- A toothed belt drives the lift of a benchtop measuring machine. It runs in a slot in the cabinet's floor plate, and this part shuts the slot from below against fingers and dust.
- Datum: the floor's underside, and the inner face of the front plate, which closes the front end except where the belt passes.
- Slot: 40 mm wide, ending 66 mm behind the front plate.
- Motor shaft: 46 mm behind the front plate, turning, with its end 2 mm below the floor.
- Threads in the floor: M4, 14 and 60 mm behind the front plate, 35 mm to each side of the slot's middle.
- Room: the cabinet's lower edge is 30 mm below the floor.
- No load but a touch from below. Some oil mist.
- 200 a year.

The guard only has to keep things out, so it is 1 mm DC01 sheet, cut by laser and bent to a shallow hat section, then zinc plated.

Its floor lies 9 mm under the cabinet's floor plate, which leaves 7 mm below the end of the turning shaft. A flat cover would rub on that shaft. The guard is 10 mm deep overall, so it stays well above the cabinet's lower edge.

The side walls stand 47 mm apart inside, 3.5 mm outside the slot's edge on each side. The flanges bring the width to 84 mm and give the M4 heads a flat seat clear of the bends. They are bent first, before the walls.

In length it starts 0.5 mm behind the front plate, which serves as its end wall, and runs 20 mm past the slot's end. Left open, the rear end would be a gap 9 mm high and 47 mm wide, where dust or a thin finger could get in, and the turning shaft's axis is only 40 mm in from there. So the floor ends in a tab 45 mm wide, bent up 8.5 mm high inside, which leaves 0.5 mm under the cabinet's floor plate and 1 mm at each side. Beside the tab the walls' lower edges are cut away, 3 mm long and 3 mm high, so that its bend doesn't tear theirs; no finger passes there. The tab is bent last, with a punch and die no wider than itself, to clear the walls.

The model, in FreeCAD:

```python
"""Belt guard. The front plate's inner face is at X = 10, the slot's middle at Y = 0 and the floor's underside at Z = 40."""

import FreeCAD as App
import Part
from FreeCAD import Vector

CLEAR = {3: 3.4, 4: 4.5, 5: 5.5, 6: 6.6, 8: 9, 10: 11}
PLATE = 10
BASE_Z = (40, 48)
BELT_SLOT = 40
BELT_GUARD = (84, 9)
LIFT_MOTOR_X = 56
BELT_GUARD_SCREWS = [Vector(x, y, BASE_Z[0] - 1)
                     for x in (24, 70)
                     for y in (-(BELT_GUARD[0] / 2 - 7), BELT_GUARD[0] / 2 - 7)]


def folded(half, t, span):
    """A sheet bent along Y and Z, extruded over span along X; the inside radius is one thickness."""
    (wall, low), (_, top), (end, _) = half
    h = t / 2
    upper = [(wall - h, low + h), (wall - h, top + h), (end, top + h)]
    lower = [(end, top - h), (wall + h, top - h), (wall + h, low - h)]
    points = upper + lower + [(-y, z) for y, z in (upper + lower)[::-1]]
    corners = [Vector(span[0], y, z) for y, z in points]
    length = span[1] - span[0]
    sheet = Part.Face(Part.makePolygon(corners + corners[:1])).extrude(Vector(length, 0, 0))

    # inside of the bends, then outside
    for radius, levels in ((t, (low + h, top - h)), (2 * t, (low - h, top + h))):
        edges = [e for e in sheet.Edges
                 if abs(e.BoundBox.XLength - length) < 1e-3
                 and abs(e.CenterOfMass.y) < wall + t
                 and min(abs(e.CenterOfMass.z - z) for z in levels) < 1e-3]
        sheet = sheet.makeFillet(radius, edges)
    return sheet


(width, depth), top, wall = BELT_GUARD, BASE_Z[0] - 0.5, BELT_SLOT / 2 + 4
half = [(wall, top - depth), (wall, top), (width / 2, top)]
part = folded(half, 1, (PLATE + 0.5, LIFT_MOTOR_X + BELT_SLOT))

# the floor's tab shuts the rear end between the walls, whose bends are cut away beside it
rear, under, side, relief = LIFT_MOTOR_X + BELT_SLOT, top - depth - 0.5, wall - 1.5, 3
part = part.cut(Part.makeBox(relief + 1, 2 * wall + 2, relief + 1, Vector(rear - relief, -wall - 1, under - 1)))
corners = [Vector(x, -side, z)
           for x, z in ((rear - relief, under), (rear, under), (rear, top),
                        (rear - 1, top), (rear - 1, under + 1), (rear - relief, under + 1))]
tab = Part.Face(Part.makePolygon(corners + corners[:1])).extrude(Vector(0, 2 * side, 0))
for radius, x, z in ((1, rear - 1, under + 1), (2, rear, under)):  # inside of its bend, then outside
    edges = [e for e in tab.Edges
             if abs(e.CenterOfMass.x - x) < 1e-3 and abs(e.CenterOfMass.z - z) < 1e-3]
    tab = tab.makeFillet(radius, edges)
part = part.fuse(tab).removeSplitter()
holes = [Part.makeCylinder(CLEAR[4] / 2, 3, point - Vector(0, 0, 1)) for point in BELT_GUARD_SCREWS]

result = part.cut(holes)
Part.show(result)
```
